Each end of a robot's drive belt lies, teeth down, on a toothed clamp plate. Design the piece that presses it there. The belt is HTD 5M with steel cords, 20 mm wide, and pulls with up to about 400 N.

Take heights from the clamp plate's flat top and widths from the belt's centreline:
- the toothed land is 20 mm wide and 32 mm long, and its crests stand 2.5 mm high;
- the belt's back is 1.7 mm thick above those crests, and should be squeezed by 0.15 mm;
- an M3 thread lies 13 mm to each side, at mid-length.

The piece goes in from above through a window 32.6 mm wide and 38 mm long. A cover passes overhead, so the piece with its screw heads must stay within 14 mm. Fitters will remove and refit it at belt changes. 800 a year.

The squeeze should come from the piece's shape, since a fitter cannot judge 0.15 mm by feel. The pad is a bridge whose two legs stand on the clamp plate, with a channel over the belt. The channel is 4.05 mm deep. Above the 2.5 mm crests that leaves 1.55 mm for a 1.7 mm belt back, and tightening the screws further changes nothing.

I mill it from 6061-T6, 32 × 32 × 10 mm, and anodise it clear. It covers the full toothed length and drops through the window with 0.3 mm on each side. The channel is 20.6 mm wide, so the belt's edges stay free.

About 6 mm of metal over the channel keeps the roof stiff between the screws. Each leg is 5.7 mm wide and has one 3.4 mm hole. With M3 heads on top, the stack is 13 mm high.

The model, in build123d:

```python
"""Belt pad."""

import math
from collections import namedtuple
from build123d import *

PZ = (0, 0, 1)
NZ = (0, 0, -1)
STANDING = (Align.CENTER, Align.CENTER, Align.MIN)
PITCH = {3: 0.5, 4: 0.7, 5: 0.8, 8: 1}
CLEARANCE = {3: 3.4, 4: 4.5, 5: 5.5}
COUNTERBORE = {3: 6, 4: 7.5, 5: 9.5}
LEAD_IN, DRILL_ANGLE, REAM_STOCK, REAM_RUN = 0.4, 118, 0.1, 1
Holes = namedtuple("Holes", "kind d depth way points through sunk seat_d", defaults=(True, 0, 0))


def cleared(m, depth, way, points, sunk=0, seat_d=None):
    return Holes("drill", CLEARANCE[m], depth, way, points, True, sunk, seat_d or COUNTERBORE[m])


def pilot(holes):
    """Diameter and depth of the drill that goes ahead of a tap or reamer."""
    if holes.kind == "tap":
        return holes.d - PITCH[holes.d], holes.depth + 3 * PITCH[holes.d]
    return round(holes.d) - REAM_STOCK, holes.depth + (REAM_RUN if holes.kind == "ream" else 0)


def pair(half, middle=0):
    return (middle - half, middle + half)


def grid(xs, ys, zs):
    xs, ys, zs = (v if isinstance(v, tuple) else (v,) for v in (xs, ys, zs))
    return [(x, y, z) for x in xs for y in ys for z in zs]


BELT_PITCH = 5
BELT_CORD = 0.57
BELT_BACK = 1.7
PULLEY_TEETH = 20
BELT_W = 20


def pitch_radius(teeth):
    return teeth * BELT_PITCH / (2 * math.pi)


SHAFT_Z = 26
BELT_LAND = SHAFT_Z + pitch_radius(PULLEY_TEETH) - BELT_CORD
X_KEEL = 39
CLAMP_W = 32
CLAMP_SCREWS = 13
PAD_L = 32
PAD_H = 10
PAD_CHANNEL = BELT_LAND + BELT_BACK - X_KEEL
CHANNEL_W = BELT_W + 0.6
PAD_HOLES = {"screws": cleared(3, PAD_H, NZ, grid(pair(CLAMP_SCREWS), 0, PAD_H))}


def on(point, way=PZ, x_dir=None):
    """A place at point whose z runs along way."""
    return Plane(origin=point, x_dir=x_dir, z_dir=way).location


def down(holes, depth=0):
    return [on(Vector(p) + Vector(holes.way) * depth, holes.way) for p in holes.points]


def drill(*patterns):
    """Cuts hole patterns into the piece being built, with their counterbores, pilot holes and lead-ins."""
    for holes in patterns:
        r = holes.d / 2
        with Locations(*down(holes)):
            Cylinder(r, holes.depth, align=STANDING, mode=Mode.SUBTRACT)
            if holes.sunk:
                Cylinder(holes.seat_d / 2, holes.sunk, align=STANDING, mode=Mode.SUBTRACT)
            if holes.kind == "sink":
                Cone(holes.seat_d / 2, 0, holes.seat_d / 2, align=STANDING, mode=Mode.SUBTRACT)
            if holes.kind in ("ream", "jig ream", "bore"):
                Cone(r + LEAD_IN, r - LEAD_IN, 2 * LEAD_IN, align=STANDING, mode=Mode.SUBTRACT)
        if holes.kind in ("tap", "ream", "jig ream") and not holes.through:
            d, depth = pilot(holes)
            with Locations(*down(holes)):
                Cylinder(d / 2, depth, align=STANDING, mode=Mode.SUBTRACT)
            with Locations(*down(holes, depth)):
                Cone(d / 2, 0, d / 2 / math.tan(math.radians(DRILL_ANGLE / 2)), align=STANDING, mode=Mode.SUBTRACT)


with BuildPart() as piece:
    Box(CLAMP_W, PAD_L, PAD_H, align=STANDING)
    Box(CHANNEL_W, PAD_L, PAD_CHANNEL, align=STANDING, mode=Mode.SUBTRACT)
    drill(*PAD_HOLES.values())

result = piece.part
```
